- Job: hold a robot's main switch, charging socket and USB hub behind an opening in its rear wall, and hold that wall.
- Datum: rear wall's inner face, floor plate's top, centreline.
- Rear wall: 3 mm thick; opening 80 × 26 mm from the floor up; M3 screws at x ±49.5, 20 mm up.
- Floor: M3 screws from below at x ±49.5, 9 mm ahead, and x ±21, 13.5 mm ahead.
- Switch: cut-out 19.2 × 13 mm, rocker stands out 5 mm.
- Socket: M12 with flats 11 mm apart.
- USB hub: nose 14.5 × 15.5 mm, M3 threads 28 mm apart; a plugged receiver stands out 7 mm.
- Nothing may pass the wall's outer face, or backing into a wall switches the robot off.
- Keep clear: pillars beyond x ±57; 5 mm hexagon posts at x ±43, 20 mm ahead.
- A thumb pushes with 50 N. 1,200 a year.

The controls must sit deeper than the wall that the same bracket holds, so it needs two upright planes. One laser-cut blank of 1.5 mm 5052 gives both with three bends: a wide web for the controls and two ears for the wall.

The web stands 4.5 mm ahead of the ears, 7.5 mm behind the wall's outer face. The 7 mm receiver stays inside by 0.5 mm and the rocker by more than 2 mm. At 82 × 28 mm the web covers the opening's edges. Slits part it from the ears, so each bend folds freely.

The foot reaches 19.5 mm ahead in the middle but only 15 mm at the sides, where the posts stand.

A 50 N push 15 mm up makes 750 N mm. If only a 30 mm strip carries it, the stress is 750/11.25 = 67 MPa. Six clinch nuts take the floor and wall screws, so no loose nut has to be held inside.

CAD program (CadQuery, mm):

```python
"""Switch bracket."""

import cadquery as cq

TAIL_Y = 152
M3_HOLE = 3.4
CLINCH_HOLE = 4.2
BASE_TOP = 84
SHEET_T = 1.5
RELIEF = 2
REAR_T = 3
REAR_Y = TAIL_Y - REAR_T
REAR_SCREWS = [(s * 49.5, 104) for s in (-1, 1)]  # x, z
SWITCH_BAY = (80, 26)
SWITCH_WEB, SWITCH_EAR, SWITCH_FOOT, SWITCH_FOOT_SCREW, SWITCH_SCREW_X = (82, 28), 13, 15, 9, 21
SWITCH_X, SOCKET_X, USB_HUB_X, SWITCH_Y, SWITCH_Z = 27, 6, -22, TAIL_Y - 7.5, 99
USB_HUB_CUT = (15, 16)
USB_HUB_SCREWS = 28
SWITCH_CUT, SOCKET_HOLE, SOCKET_FLATS = (19.2, 13), 12.2, 11.2  # 21 x 15 rocker switch, M12 barrel socket


def both_sides(half):
    """A whole outline from the points of its +x half."""
    return [*half, *[(-x, y) for x, y in reversed(half)]]


def flap(x, y, width, height, t):
    """A bend and its upright wall, whose outer face is at y."""
    back = 2 * t
    bend = (
        cq.Workplane("XZ", origin=(x, y - back, 0))
        .moveTo(0, t / 2)
        .rect(width, t)
        .revolve(90, (0, back, 0), (1, back, 0))
    )
    wall = (
        cq.Workplane("XZ", origin=(x, y, back))
        .moveTo(0, height / 2)
        .rect(width, height)
        .extrude(t)
        .edges("|Y and >Z")
        .fillet(2)
    )
    return bend.union(wall)


def switch_bracket():
    """Its web carries switch, charging socket and USB hub, and its two ears the rear wall, whose inner face is y = 0"""
    t, back, half, face = SHEET_T, 2 * SHEET_T, SWITCH_WEB[0] / 2, SWITCH_Y - REAR_Y
    ear_x, ear_z = REAR_SCREWS[1]
    inner, outer, waist = ear_x - SWITCH_EAR / 2, ear_x + SWITCH_EAR / 2, SWITCH_BAY[0] / 2 - 3

    foot = (
        cq.Workplane("XY")
        .polyline(both_sides([(waist, face - SWITCH_FOOT), (waist, -SWITCH_FOOT), (outer, -SWITCH_FOOT), (outer, -back), (inner, -back),
                              (inner, face - back - RELIEF), (half, face - back - RELIEF), (half, face - back)]))
        .close()
        .extrude(t)
        .edges("|Z")
        .filter(lambda e: e.Center().y < 0.1 - SWITCH_FOOT)
        .fillet(2)
    )
    foot = foot.cut(
        cq.Workplane("XY")
        .pushPoints([(x, y - REAR_Y) for x, y in REAR_FEET])
        .circle(CLINCH_HOLE / 2)
        .extrude(t)
    )

    level = SWITCH_Z - BASE_TOP
    web_plane = cq.Workplane("XZ", origin=(0, face, level))
    switch = web_plane.center(SWITCH_X, 0).rect(*SWITCH_CUT).extrude(t)
    socket = (
        web_plane.center(SOCKET_X, 0).circle(SOCKET_HOLE / 2).extrude(t)
        .intersect(web_plane.center(SOCKET_X, 0).rect(2 * SOCKET_HOLE, SOCKET_FLATS).extrude(t))
    )
    usb_hub = web_plane.center(USB_HUB_X, 0).rect(*USB_HUB_CUT).extrude(t).edges("|Y").fillet(0.5)
    usb_screws = (
        web_plane.pushPoints([(USB_HUB_X + s * USB_HUB_SCREWS / 2, 0) for s in (-1, 1)])
        .circle(M3_HOLE / 2)
        .extrude(t)
    )
    web = (
        flap(0, face, SWITCH_WEB[0], SWITCH_WEB[1] - back, t)
        .cut(switch)
        .cut(socket)
        .cut(usb_hub)
        .cut(usb_screws)
    )

    bracket = foot.union(web)
    for x, z in REAR_SCREWS:
        ear = flap(x, 0, SWITCH_EAR, ear_z - BASE_TOP - back + SWITCH_EAR / 2, t)
        screw = cq.Workplane("XZ", origin=(x, 0, z - BASE_TOP)).circle(CLINCH_HOLE / 2).extrude(t)
        bracket = bracket.union(ear.cut(screw))
    return bracket


REAR_FEET = [(s * x, y - SWITCH_FOOT_SCREW) for x, y in ((REAR_SCREWS[1][0], REAR_Y), (SWITCH_SCREW_X, SWITCH_Y)) for s in (-1, 1)]

result = switch_bracket()
```
